On the upright front of a gantry beam, a guide rail and a gear rack run one above the other, and this part gives both a common straight edge. The rail's lower side lies 34 mm above the rack's back; the rail is 3,600 mm long and the rack 3,563 mm. Both sit on a steel pad whose seats are ground 0.5 mm below the surface that this part lies on. The carriage's blocks pass 6 mm above the rail's seat. At worst the rail presses down with 13.5 kN through two blocks 550 mm apart, while the rack pushes up with 1.1 kN. The shop can grind this length but cannot mill it. It makes 60 beams a year, for dusty halls.

Since no mill here takes the length, the shoulder cannot be cut from the pad. A separate strip of bright S235 flat bar, 35 x 4 mm, is sawn to 3,610 mm and welded on. Its edges are ground to a width of 34 mm in the same holding as the pad's seats, so both stay parallel to them.

At 4 mm thick it stands 4.5 mm above the ground seats, which leaves 1.5 mm under the passing blocks.

Edge welds would spoil the two working edges. The strip has 15 holes of 10 mm, 250 mm apart, for plug welds instead. Should one plug take a whole block's share, it sees 6,750 / 78.5 = 86 MPa in shear.

The part in CadQuery (millimetres):

```python
"""Datum strip."""

import cadquery as cq


def row(count, pitch, middle=0):
    return [middle + (i - (count - 1) / 2) * pitch for i in range(count)]


PAD_L = 3610
DATUM_T = 4
DATUM_PLUGS = row(15, 250)
PLUG_D = 10
X_RAIL_Z = (2188, 2526)
GUIDE = {30: dict(w=28)}
X_RACK_BACK = 2478

DATUM_Z = (X_RACK_BACK, X_RAIL_Z[1] - GUIDE[30]["w"] / 2)


def make_datum_strip():  # plug-welded to the upper pad, since no mill here is long enough to cut the shoulder from it
    return (
        cq.Workplane("XZ")
        .rect(PAD_L, DATUM_Z[1] - DATUM_Z[0])
        .pushPoints([(x, 0) for x in DATUM_PLUGS])
        .circle(PLUG_D / 2)
        .extrude(DATUM_T)
    )


result = make_datum_strip()
```
